This wheel lets a 67 g toy aircraft roll over floors. It turns in a nylon fork whose tines are 4.0 mm apart; from each a stub, 1.6 mm in diameter and 0.6 mm long, points inward. Taking the stubs' axis as datum, the floor is 5.7 mm below and the fork's crown 7.0 mm above. The tines can spring apart by about half a millimetre each. Owners push a new wheel in from below without tools, and it must then run freely with no grease. With three to an aircraft, 300,000 are made a year.

Acetal runs dry on nylon with little friction, and it moulds accurately at this size. The axle height sets the diameter at 11.4 mm.

The stubs leave 2.8 mm between their ends, so the rim is 2.6 mm wide and passes freely. The hub has to reach over the stubs and is 3.8 mm wide, which leaves 0.1 mm to each tine. Its faces are 18° cones: their bevelled edge is 2.4 mm wide, so they enter between the stubs and spread the tines by 0.5 mm each, until the stubs drop into the bore. That bore is 1.9 mm, 0.3 mm over the stubs, for free running.

A rim 1.1 mm thick and four slim spokes save material. Every shape opens towards one face or the other, so a plain two-part mould, parted at mid-width, makes it.

CAD program (OpenSCAD, mm):

```openscad
// Wheel, drawn lying flat: the stubs' axis is z, and z = 0 is at mid-width.

$fn = 96;

wheel_d = 11.4;
wheel_w = 2.6;
wheel_rim = 1.1;
wheel_bore = 1.9;
wheel_hub_d = 5.8;
wheel_hub_w = 3.8;
wheel_ramp = 18;  // the hub's flanks are cones, which spread the fork
spoke = [1, 1.6];
rim_fillet = 0.6;

face = wheel_bore / 2 + 0.25;
edge = wheel_hub_w / 2 - (wheel_hub_d / 2 - face) * tan(wheel_ramp);

module rim() {
    rotate_extrude()
        difference() {
            offset(r = rim_fillet) offset(delta = -rim_fillet)
                square([wheel_d, wheel_w], center = true);
            translate([-wheel_d, -wheel_w])
                square([wheel_d * 1.5 - wheel_rim, 2 * wheel_w]);
        }
}

module spokes() {
    for (a = [45 : 90 : 315])
        rotate([0, 0, a])
            translate([wheel_d / 4 + 0.7, 0, 0])
                cube([wheel_d / 4, spoke[0], spoke[1]], center = true);
}

module hub() {
    upper = [
        [wheel_hub_d / 2, edge - 0.15],
        [wheel_hub_d / 2 - 0.15, edge + 0.05],
        [face, wheel_hub_w / 2],
        [wheel_bore / 2, wheel_hub_w / 2]
    ];
    lower = [for (i = [3 : -1 : 0]) [upper[i][0], -upper[i][1]]];
    rotate_extrude()
        polygon(concat(upper, lower));
}

union() {
    rim();
    spokes();
    hub();
}
```
